The nose of a small drone carries a radio receiver on top of its frame plate and a camera below, and one cover should shield the first and shade the second. Relative to the craft's centre on the plate's top face, with the nose towards -y, the plate is 60 mm wide and 1.6 mm thick and ends at y = -96 with 12 mm corners; the receiver, 34 × 16 × 8 mm, sits at y = -66 with a thin aerial leaving each side and a lead leaving rearward, sockets begin at y = -46, and two 2.2 mm tapping screws rise 4.9 mm through the plate at (±9, -85.5). The camera's lens is 18 mm down with its front at y = -98.6 and needs a free view up to 45° above level; ten covers a year, for outdoor use in dry weather.

A rounded hood with a hanging snout has no cheap sheet or machined form, and ten a year do not pay for a mould. I sinter it in PA12, which also lets the radio signal through.

The skin is 1.5 mm thick, but only about 1 mm at the snout's tip, which sintering still makes. It is about 52 mm wide and 30 mm high. It runs from y = -49, clear of the sockets, to y = -107. Over the plate it is cut flat as a seat. Ahead of the plate's edge, with 0.3 mm of play, the snout drops 8 mm and reaches about 8 mm beyond the lens. Seen from the lens its edge lies about 60° up, so it shades without entering the view.

Two 4.6 mm bosses run from the seat up to the roof, with 1.8 mm pilot holes 7 mm deep for the screws. Notches 4 mm wide in both flanks let the aerials out, and one 7 mm wide at the rear takes the receiver's lead. The open underside lets the powder out after printing.

The part in CadQuery (millimetres):

```python
"""Nose cover."""

import math
import cadquery as cq

POST_H = 35
TAP_PILOT = 1.8
TONGUE_HALF = 30
NOSE_Y = -96
SCREW_BOSS_D = 4.6
COVER_Y, COVER_WALL, COVER_FULLNESS, COVER_PLAY = -66, 1.5, 2.4, 0.3
COVER = [(-49, 12, -2, 14), (-51, 19, -8, 21), (-55, 23, -12, 26.5), (-61, 25.5, -14, 29.5), (-68, 26, -14, 30), (-75, 25.5, -13, 28.5), (-81, 24, -12, 25.5), (-86, 22, -10, 21),
         (-90, 19.5, -9, 16), (-94, 18, -8, 12), (-99, 17.5, -8, 10), (-103, 16, -7, 8), (-106, 13, -5, 5.5), (-107, 10, -3, 3)]
NOSE_PILOT_L = 7
NOSE_SCREWS = [(-9, -85.5), (9, -85.5)]


def polar(r, angle, y=0):
    """The point r along and y beside a ray at that angle."""
    c, s = math.cos(math.radians(angle)), math.sin(math.radians(angle))
    return (r * c - y * s, r * s + y * c)


def cover_body(wall=0.0):
    """One skin through full ovals, or with wall the room in it."""
    rows = [cq.Vector(y, half) for y, half, _, _ in COVER], [cq.Vector(y, -low) for y, _, low, _ in COVER], [cq.Vector(y, high) for y, _, _, high in COVER]
    oval = [[math.copysign(abs(v) ** (2 / COVER_FULLNESS), v) for v in polar(1, angle)] for angle in range(-90, 270, 30)]
    last = len(COVER) - 1
    sections = []
    for k in range(bool(wall), last + 1 - bool(wall)):
        steps = [line[min(k + 1, last)] - line[max(k - 1, 0)] for line in rows]
        half, below, above = (line[k].y - wall * step.Length / abs(step.x) for line, step in zip(rows, steps))
        points = [(half * u, (above - below) / 2 + (above + below) / 2 * v) for u, v in oval]
        section = cq.Workplane("XZ", origin=(0, COVER[k][0], 0)).spline(points, periodic=True, makeWire=True)
        sections.append(section.val())
    return cq.Workplane(obj=cq.Solid.makeLoft(sections))


def trapezoid(width, height, angle=85):
    """Corners of a notch that stands on the origin and narrows upwards."""
    top = width / 2 - height / math.tan(math.radians(angle))
    return [(-width / 2, 0), (width / 2, 0), (top, height), (-top, height)]


outside, room = cover_body(), cover_body(COVER_WALL)

# The screw bosses stand in the room, up to its ceiling
bosses = cq.Workplane("XY").pushPoints(NOSE_SCREWS).circle(SCREW_BOSS_D / 2).extrude(POST_H, both=True)
cover = outside.cut(room.cut(bosses))

seat = cq.Workplane("XY", origin=(0, NOSE_Y - COVER_PLAY, -POST_H)).box(
    4 * TONGUE_HALF, -NOSE_Y, POST_H, centered=(True, False, False)
)
cover = cover.cut(seat)  # seat on the plate

pilots = cq.Workplane("XY").pushPoints(NOSE_SCREWS).circle(TAP_PILOT / 2).extrude(NOSE_PILOT_L)
cover = cover.cut(pilots)

# Notches for the receiver's aerials and its lead
aerials = (
    cq.Workplane("YZ", origin=(0, COVER_Y, 0))
    .polyline(trapezoid(4, 5)).close()
    .extrude(TONGUE_HALF, both=True)
)
lead = cq.Workplane("XZ").polyline(trapezoid(7, 7)).close().extrude(-COVER_Y)
cover = cover.cut(aerials).cut(lead)

result = cover
```
